Inside a spindle, this fixed part seats the hob and drives it with up to 200 Nm; 150 a year. Measured from the nose face, the hob's 32 mm shank ends at 58 mm with a cross slot 12 H7 x 8 mm and presses back with 5 kN; the shaft offers a 53 mm seat from 199 mm to a floor at 205 mm with a 26 mm central hole. Between them the part passes a sliding collet, bored 32.5 mm and reaching back to 149 mm, where cutting oil must be sealed off at 100 mm, and a draw head bored 53.5 mm, whose 25.8 mm wide crossbar, at 174 to 198 mm, moves 4 mm forward and 1 mm back and must not turn; a rod tip on that bar has to be stopped at 168 mm, with 4 kN.

Tempered 42CrMo4 bar is turned and milled, and only the lug's end is induction hardened, because that is where the hob's slot bears: 250 MPa at full torque.

The lug is 11.98 mm wide and 7 mm high, which leaves 1 mm to the slot's floor. Chamfers of 1.5 mm help it find the slot. Its root radii lie in grooves 1.5 mm below the seat, so the shank rests flat.

A 31.9 mm stem with an O-ring groove leads to a 52.98 mm foot, small enough to enter through the draw head. The foot is forked, 26 mm wide and 37 mm deep. The crossbar slides in it with 0.1 mm a side and cannot turn, and the fork's floor stops the rod.

Four M6 screws on a 43 mm circle clamp the foot. Two 8 mm dowels, 40 mm apart, take 5 kN each if it slips, about 100 MPa in shear.

The part in CadQuery (millimetres):

```python
"""Stop; heights are from the tip of its lug, which lies STOP_Z = 51 behind the nose face. FLOOR_Z is from the nose face."""

import math

import cadquery as cq

EDGE = 0.5
SPIGOT_D = 53
FLOOR_Z = 205
SHANK_D, SHANK_L, SHANK_SLOT = 32, 60, 12
SHANK_OUT = 2  # between the nose and the shoulder of a seated hob
SEAL_GROOVE_W = 4
STOP_SEAL, STOP_SEAL_Z = 27.5, 49
STOP_D, LUG_W, LUG_H, LUG_CHAMFER = SHANK_D - 0.1, SHANK_SLOT - 0.02, 7, 1.5
ROOT_W, ROOT_DEPTH, ROOT_R = 4, 1.5, 1  # grooves sink the lug's root radii below the seat
FOOT_D, FOOT_L, FORK_W, FORK_L = SPIGOT_D - 0.02, 47, 26, 37
SCREW_HOLE = 6.6
SCREW_CIRCLE = 43
SCREW_SPREAD = 30
DOWEL_D = 8
DOWEL_CIRCLE = 40
DOWEL_DEPTH = 16
STOP_Z = SHANK_L - SHANK_OUT - LUG_H
STOP_L = FLOOR_Z - STOP_Z


def seal_groove(rim, floor, z):
    """(radius, height) of an O-ring's groove."""
    start, end = z - SEAL_GROOVE_W / 2, z + SEAL_GROOVE_W / 2
    return [(rim, start), (floor, start), (floor, end), (rim, end)]


stem, foot, foot_z = STOP_D / 2, FOOT_D / 2, STOP_L - FOOT_L
stop = (
    cq.Workplane("XZ")
    .polyline([(0, 0), (stem - EDGE, 0), (stem, EDGE), *seal_groove(stem, STOP_SEAL / 2, STOP_SEAL_Z), (stem, foot_z),
               (foot, foot_z), (foot, STOP_L - EDGE), (foot - EDGE, STOP_L), (0, STOP_L)])
    .close()
    .revolve(360, (0, 0, 0), (0, 1, 0))
)

# cross drive: the lug enters the slot in the hob's shank, whose end seats on the faces beside it
seat = (
    cq.Workplane("YZ")
    .moveTo(LUG_W / 2 - LUG_CHAMFER, 0)
    .lineTo(LUG_W / 2, LUG_CHAMFER)
    .vLineTo(LUG_H + ROOT_DEPTH - ROOT_R)
    .tangentArcPoint((ROOT_R, ROOT_R))
    .hLine(ROOT_W - 2 * ROOT_R)
    .tangentArcPoint((ROOT_R, -ROOT_R))
    .vLineTo(LUG_H)
    .hLineTo(LUG_W / 2 + stem)
    .vLineTo(0)
    .close()
    .extrude(STOP_D, both=True)
)
stop = stop.cut(seat).cut(seat.mirror("XZ"))

# the foot is forked over the draw head's bridge, and keeps it from turning
fork = (
    cq.Workplane("XY", origin=(0, 0, STOP_L))
    .box(2 * FOOT_D, FORK_W, 2 * FORK_L)
    .edges("|X")
    .fillet(ROOT_R)
)
stop = stop.cut(fork)

spread = math.radians(SCREW_SPREAD)
stop = (
    stop.copyWorkplane(cq.Workplane("XY", origin=(0, 0, STOP_L)))
    .rarray(SCREW_CIRCLE * math.sin(spread), SCREW_CIRCLE * math.cos(spread), 2, 2)
    .hole(SCREW_HOLE)
    .copyWorkplane(cq.Workplane("XY", origin=(0, 0, STOP_L)))
    .rarray(1, DOWEL_CIRCLE, 1, 2)
    .hole(DOWEL_D, DOWEL_DEPTH)
)

result = stop
```
